A folding drone arm turns by hand through 85° on a 44.95 mm aluminium pin, and the pin must not be the wearing surface. From the hinge's mid-plane, bronze bushes of 50 mm bore fill the arm's two ears between 49 and 59 mm, with flanges 68 mm across whose outer faces stand at 60.5 mm. Two fixed plates have their inner faces at 62 mm, and the pin's nut draws them together. Provide the running surface and the thrust faces, 160 pieces a year, so that the arm stays free when the nut is tight. In flight each ear presses with up to 8.2 kN; rain reaches the joint.

The nut's clamping force must go past the arm and not through it. A rigid tube between the plates does that and also gives the bushes something harder than aluminium to run on.

A single tube with a thrust flange at each end couldn't pass through the bushes. So two equal pieces, each 62 mm long, go in from outside and meet at the mid-plane. Together they set the distance between the plates.

Each is turned from 303 stainless, which cuts cleanly and resists rain. The aluminium pin inside it doesn't: rain that creeps into their 0.05 mm of play lets the stainless corrode the pin. So the pin goes in with a full coat of corrosion-inhibiting grease, renewed whenever it is drawn; a note beside the bore's size in the program calls for it. The bore is 45 mm and the outside 49.95, for a running fit in the bush. The flange is 64 mm across and 1.4 mm thick, which leaves 0.1 mm of float at each bush. That float comes from turned lengths, with no shims.

Bearing pressure is 8,200 / (50 x 10) = 16 MPa, modest for bronze that turns only when the arm is folded. Chamfers of 0.5 mm ease assembly.

The part in FreeCAD (millimetres):

```python
"""Hinge journal. Two meet between the ears. They space the plates, so that the end float is turned and not shimmed, and their flanges take the thrust."""

import FreeCAD as App
import Part
from FreeCAD import Vector

PIN_D = 45  # the aluminium pin goes in with a full coat of corrosion-inhibiting grease, renewed whenever it is drawn
PIN_PLAY = 0.05
JOURNAL_D = 50
PLATE_T = 8
PLATE_TIP_Z = 70
THRUST_D = 64
THRUST_T = 1.4


def turned(profile):
    """Revolves an outline of (radius, height) about z."""
    points = [Vector(x, 0, z) for x, z in profile]
    face = Part.Face(Part.makePolygon(points + points[:1]))
    return face.revolve(Vector(0, 0, 0), Vector(0, 0, 1), 360)


JOURNAL_L = PLATE_TIP_Z - PLATE_T

bore, r, rim, under = PIN_D / 2, (JOURNAL_D - PIN_PLAY) / 2, THRUST_D / 2, JOURNAL_L - THRUST_T
journal = turned([(bore, 0.5), (bore + 0.5, 0), (r - 0.5, 0), (r, 0.5), (r, under), (rim, under), (rim, JOURNAL_L - 0.5), (rim - 0.5, JOURNAL_L),
                  (bore + 0.5, JOURNAL_L), (bore, JOURNAL_L - 0.5)])

result = journal
Part.show(result)
```
